Upper case of a mop gearbox in a robot vacuum: it carries the motor and the top of the mop's hollow drive shaft.
- Datum: shaft axis and the joint with the base, z upward, mm.
- Gears, below z 9.3: tip radius 20.6 on the shaft, 14.8 at (−21.5, 12.4), 11.4 at (−34.2, −0.3). The last two turn on 3 mm pins that end at z 10.7.
- Motor at (−29.4, −13.5): stands on z 11.6, shaft down; can 24.4, boss 6.4, two M3 threads 17 apart.
- Drive shaft: 20.8 across; upper bearing 26 × 5, z 36.4 to 41.4, put in from below.
- Lift sensor: 6 mm nose, looks down the shaft from above.
- Base screws, 2.2: (6.6, −24.6), (−18, 31.9), (−50.5, −1.8).
- Robot's roof: z 53.4.
- Loads: 35 N at the output teeth, 12 N sideways at the upper bearing.
- Damp. 600,000 a year.

The upper bearing sits far above the gears, so the case is a low gear cover with a tall tower. Glass-filled PA6 keeps the tower stiff and the gear centres true. Everything inside opens downward, so one core forms it.

The cover follows the gears with 1.8 walls and a 2.2 top, on which the motor stands. The top is also the upper support of both gear pins, in 3.05 holes 1.4 deep.

The tower is 30.4 across at its foot and narrows slightly. A bearing pressed through 27 mm of tight bore would scrape it. The bore therefore starts at 26.7 and tapers, and only the last 5 mm is the 25.91 press seat, with a shoulder at z 41.4. There the wall is 1.9. A 22 mm relief above the seat keeps the turning inner ring clear of the end wall, and a 6.1 hole takes the sensor's nose. The tower ends at z 43.6, well under the roof.

Three ears, 2 mm thick, take the base screws outside the gear room.

The part in build123d (millimetres):

```python
"""Mop housing. Here the shaft axis stands at (24.04, 0) and the joint with the base lies at z 39.2; the axes point as in the brief."""

import math
from build123d import *

def slope(angle):
    return math.tan(math.radians(angle))


def polar(r, angle, at=(0, 0)):
    x, y = tuple(at)[:2]
    return (x + r * math.cos(math.radians(angle)), y + r * math.sin(math.radians(angle)))


def heading(a, b):
    (ax, ay), (bx, by) = tuple(a)[:2], tuple(b)[:2]
    return math.degrees(math.atan2(by - ay, bx - ax))


SIDES = (1, -1)
THIN = 1.8
DRAFT = 1
DEEP_DRAFT = 0.6
TIGHT = 0.09
CLEAR = 3.2
SMALL_BOSS = 5
SMALL_CLEAR = 2.5
PINION_TEETH, FIRST_TEETH, SECOND_TEETH, OUTPUT_TEETH, CAM_TEETH = 12, 44, 48, 48, 50
FINE, MEDIUM, COARSE = 0.5, 0.6, 0.8
FIRST_CD, SECOND_CD, OUTPUT_CD, CAM_CD = (m * (PINION_TEETH + z) / 2 for m, z in ((FINE, FIRST_TEETH), (MEDIUM, SECOND_TEETH), (COARSE, OUTPUT_TEETH), (COARSE, CAM_TEETH)))
CASE_WALL = 2.2
CASE_DEPTH = 11.6
FIRST_ROOM = 12.2
SECOND_ROOM = 15.6
CAM_ROOM = 21.3
MOTOR_ROOM = 12.5
PIN_D = 3
PIN_FOOT = 0.9
MOTOR_BOSS = 6.4
MOTOR_PITCH = 17
MOP_AT = (66, 93)
MOP_PIVOT = (-89, 86)
MOP_HOME = (-MOP_AT[0], MOP_AT[1])
MOP_O = (math.dist(MOP_PIVOT, MOP_HOME), 0)
MOP_B = polar(CAM_CD, 150, MOP_O)
MOP_A = polar(SECOND_CD, 225, MOP_B)
MOP_M = polar(FIRST_CD, 290, MOP_A)
MOP_SCREWS = [polar(CAM_ROOM + 4.2, -75, MOP_O), polar(SECOND_ROOM + 4.2, 80, MOP_B), polar(FIRST_ROOM + 4.2, 185, MOP_A)]
BASE_TOP = 39.2
MOP_FACE = BASE_TOP + CASE_DEPTH
MOP_BEARING = (17, 26, 5)
MOP_BEARINGS = (34.2, 75.6)
MOP_TOWER = 82.8
CUT = Mode.SUBTRACT


def band(*circles, grow=0):
    """The outline of a band round circles (centre, radius), listed anticlockwise; it passes outside of a negative radius."""
    circles = [(Vector(c), r + grow) for c, r in circles]
    ways = []
    for (a, ra), (b, rb) in zip(circles, circles[1:] + circles[:1]):
        ways.append(heading(a, b) - math.degrees(math.acos((ra - rb) / (b - a).length)))
    with BuildSketch() as s:
        with BuildLine():
            for k, (c, r) in enumerate(circles):
                sweep = (ways[k] - ways[k - 1]) % 360 - (360 if r < 0 else 0)
                ThreePointArc(*[polar(r, ways[k - 1] + f * sweep, c) for f in (0, 0.5, 1)])
                after, r_after = circles[(k + 1) % len(circles)]
                Line(polar(r, ways[k], c), polar(r_after, ways[k], after))
        make_face()
    return s.sketch


def drawn(sketch, z0, z1, draft=DRAFT, on=Plane.XY):
    """The sketch at height z0 of a plane, drawn to z1 and narrowing by the draft."""
    faces = [f if f.normal_at().Z > 0 else -f for f in sketch.faces()]
    solids = [Solid.extrude(f, (0, 0, abs(z1 - z0))) for f in faces]
    if draft:
        solids = [s.draft([f for f in s.faces() if abs(f.normal_at().Z) < 0.5], Plane.XY, draft) for s in solids]
    return [(s if z1 > z0 else s.mirror(Plane.XY)).moved(on.offset(z0).location) for s in solids]


def pad(sketch, z0, z1, draft=DRAFT, on=Plane.XY, mode=Mode.ADD):
    add([s for one in (sketch if isinstance(sketch, list) else [sketch]) for s in drawn(one, z0, z1, draft, on)], mode=mode)


def pocket(sketch, z0, z1, draft=DRAFT, on=Plane.XY):
    pad(sketch, z0, z1, draft, on, CUT)


def pins(places, d, z0, z1, draft=DRAFT, on=Plane.XY):
    """Round pins, d across at z0, narrowing toward z1."""
    high, way = abs(z1 - z0), on.z_dir * math.copysign(1, z1 - z0)
    seats = [Plane(on.from_local_coords((p[0], p[1], z0)), x_dir=on.x_dir, z_dir=way) for p in places]
    return [Solid.make_cone(d / 2, d / 2 - high * slope(draft), high, s) if draft else Solid.make_cylinder(d / 2, high, s) for s in seats]


def boss(places, d, z0, z1, draft=DRAFT, on=Plane.XY):
    add(pins(places, d, z0, z1, draft, on))


def hole(places, d, z0, z1, draft=0, on=Plane.XY):
    add(pins(places, d, z0, z1, draft, on), mode=CUT)


def motor_screws(motor, gear, pitch=MOTOR_PITCH):
    return [polar(pitch / 2, heading(motor, gear) + s * 90, motor) for s in SIDES]


def mop_outline(grow):
    return band((MOP_O, CAM_ROOM), (MOP_B, SECOND_ROOM), (MOP_A, FIRST_ROOM), (MOP_M, MOTOR_ROOM - 0.5), grow=grow)


seat_top = MOP_BEARINGS[1] + MOP_BEARING[2]
with BuildPart() as p:
    pad(mop_outline(THIN), BASE_TOP, MOP_FACE, DEEP_DRAFT)
    boss(MOP_SCREWS, SMALL_BOSS + 1, BASE_TOP, BASE_TOP + 2, 0)
    boss([MOP_O], MOP_BEARING[1] + 4.4, MOP_FACE, MOP_TOWER, DEEP_DRAFT)
    pocket(mop_outline(0), BASE_TOP, MOP_FACE - CASE_WALL, DEEP_DRAFT)
    hole([MOP_O], MOP_BEARING[1] + 0.7, BASE_TOP + 5, MOP_BEARINGS[1], 0.5)
    hole([MOP_O], MOP_BEARING[1] - TIGHT, BASE_TOP + 5, seat_top)
    hole([MOP_O], 22, BASE_TOP + 5, seat_top + 0.5)
    hole([MOP_O], 6.1, seat_top, MOP_TOWER)
    hole(MOP_SCREWS, SMALL_CLEAR, BASE_TOP, BASE_TOP + 2)
    hole([MOP_M], MOTOR_BOSS + 0.1, MOP_FACE, BASE_TOP)
    hole(motor_screws(MOP_M, MOP_A), CLEAR, MOP_FACE, MOP_FACE - CASE_WALL)
    hole([MOP_A, MOP_B], PIN_D + 0.05, BASE_TOP, MOP_FACE - PIN_FOOT + 0.1)

result = p.part
```
